A cable carrier follows a picker's moving arm; its fixed end has to stand on the carriage. Datum: the inner of two M5 fixing holes on the carriage's front face.

- The second M5 hole is 11 mm outboard, level with the first.
- The carriage's wall ends 10 mm above the holes; the bracket may pass over it. From 11 mm inboard of the datum the wall climbs at a slope, to 23 mm above the holes at 15 mm inboard.
- Carrier end: flat mounting face 52 mm outboard, facing inboard, with M4 screws 87 mm behind the datum, 123 and 137 mm up. The carrier is 18 mm deep front to back, reaches 21 mm inboard from that face and rises from 145 mm up.
- A 10 mm bundle of tubes comes up from below into the carrier and must not chafe.
- A cylinder stands 15 mm inboard.
- Carrier and lines weigh 0.3 kg, half of it on this end, centred about 280 mm above the M4 screws. The whole thing lies on its side when the arm swings out.
- 400 a year.

The bracket has to go from the carriage's front, over its wall, to a face behind and further out. One laser-cut blank of 1.9 mm DC01 with four bends does this without welding.

A foot takes the two M5 screws. From it a wall runs back over the carriage's edge, 11 mm inboard of the datum, so it clears the cylinder, and the slope of the carriage's wall by 2 mm. It then rises to a level ledge that steps outward to the upright carrying the carrier. The strip is 23 mm wide, 5 mm more than the carrier.

The bundle rises through a 12 mm hole in the ledge, lined with a rubber bush. This is the weakest section: 1.5 N at 0.34 m gives 0.5 N m, on 11 mm of remaining width about 76 MPa, under the steel's yield.

A lip folded along the upright's front edge stiffens it sideways. Two 5.4 mm holes take pressed-in M4 nuts, so the carrier is screwed on from inside.

The model, in CadQuery:

```python
"""Carrier bracket.

x runs outboard, y back and z up. The origin is the picker's; the brief's datum lies at x = 76, y = -306, z = 65.
"""

import cadquery as cq

CLEAR = {2: 2.4, 3: 3.4, 4: 4.5, 5: 5.5, 6: 6.6, 8: 9, 10: 11}
CLINCH_HOLE = 5.4
BRACKET_T = 1.9
BEND_R = 2
FACE_Y = -306
WALL_HALF = [(60, 90), (65, 75), (94, 75), (94, 0), (86, -30), (86, -70), (34, -70), (26, -80)]
EAR_US, EAR_W = (76, 87), 65
CARRIER_Y, CARRIER_B, CARRIER_H = -219, 18, 21
CRANK_IN, CRANK_W, CRANK_OUT, CARRIER_TIP = 67, 127, 128, 305  # the cranked carrier bracket
CARRIER_FROM = 210
CARRIER_FOOT_SCREWS = (CARRIER_FROM - 22, CARRIER_FROM - 8)
BRACKET_WAY = (CRANK_OUT - 19, CARRIER_Y + 1)
WAY_D = 12


def block(x0, x1, y0, y1, z0, z1):
    return cq.Workplane("XY", origin=(x0, y0, z0)).box(x1 - x0, y1 - y0, z1 - z0, centered=False)


def bend(sheet, inside, outside):
    """Rounds a sharp corner of the sheet, given the middles of its inside and outside edges."""
    return (
        sheet.edges(cq.selectors.NearestToPointSelector(inside))
        .fillet(BEND_R)
        .edges(cq.selectors.NearestToPointSelector(outside))
        .fillet(BEND_R + BRACKET_T)
    )


t, near, far = BRACKET_T, CARRIER_Y - CARRIER_B / 2 - 2, CARRIER_Y + CARRIER_B / 2 + 3
low, high = WALL_HALF[1][1] + 6, CRANK_W - 10
under, over = CRANK_W - t / 2, CRANK_W + t / 2

crank = (
    cq.Workplane("XZ", origin=(0, far, 0))
    .polyline([
        (CRANK_IN - t, low),
        (CRANK_IN - t, over),
        (CRANK_OUT, over),
        (CRANK_OUT, CARRIER_TIP),
        (CRANK_OUT + t, CARRIER_TIP),
        (CRANK_OUT + t, under),
        (CRANK_IN, under),
        (CRANK_IN, low),
    ])
    .close()
    .extrude(far - near)
)
mid = (near + far) / 2
crank = bend(crank, (CRANK_IN, mid, under), (CRANK_IN - t, mid, over))
crank = bend(crank, (CRANK_OUT, mid, over), (CRANK_OUT + t, mid, under))

ear = (
    cq.Workplane("XY", origin=(0, 0, low))
    .polyline([
        (CRANK_IN - t, near),
        (CRANK_IN - t, FACE_Y - t),
        (EAR_US[1] + 8, FACE_Y - t),
        (EAR_US[1] + 8, FACE_Y),
        (CRANK_IN, FACE_Y),
        (CRANK_IN, near),
    ])
    .close()
    .extrude(high - low)
)
mid = (low + high) / 2
ear = bend(ear, (CRANK_IN, FACE_Y, mid), (CRANK_IN - t, FACE_Y - t, mid))
ear = ear.union(block(CRANK_IN + BEND_R + 1, EAR_US[1] + 8, FACE_Y - t, FACE_Y, EAR_W - 8, low))

lip = near - BEND_R - 1
flange = (
    cq.Workplane("XY", origin=(0, 0, CRANK_W + 7))
    .polyline([
        (CRANK_OUT + t, near),
        (CRANK_OUT + t, lip - t),
        (CRANK_OUT - CARRIER_H + 1, lip - t),
        (CRANK_OUT - CARRIER_H + 1, lip),
        (CRANK_OUT, lip),
        (CRANK_OUT, near),
    ])
    .close()
    .extrude(CARRIER_TIP - CRANK_W - 7)
)
mid = (CRANK_W + 7 + CARRIER_TIP) / 2
flange = bend(flange, (CRANK_OUT, lip, mid), (CRANK_OUT + t, lip - t, mid))

tip_cut = (
    cq.Workplane("XZ", origin=(0, near - 2, 0))
    .polyline([
        (CRANK_OUT - CARRIER_H, CARRIER_TIP - 40),
        (CRANK_OUT - 7, CARRIER_TIP),
        (CRANK_OUT - CARRIER_H, CARRIER_TIP),
    ])
    .close()
    .extrude(3 * t)
)
ear_holes = (
    cq.Workplane("XZ", origin=(0, FACE_Y, 0))
    .pushPoints([(u, EAR_W) for u in EAR_US])
    .circle(CLEAR[5] / 2)
    .extrude(t)
)
way = cq.Workplane("XY", origin=(*BRACKET_WAY, under)).circle(WAY_D / 2).extrude(t)
foot_holes = (
    cq.Workplane("YZ", origin=(CRANK_OUT, 0, 0))
    .pushPoints([(CARRIER_Y, w) for w in CARRIER_FOOT_SCREWS])
    .circle(CLINCH_HOLE / 2)
    .extrude(t)
)

result = (
    crank.union(ear)
    .union(flange)
    .cut(tip_cut)
    .cut(ear_holes)
    .cut(way)
    .cut(foot_holes)
)
```
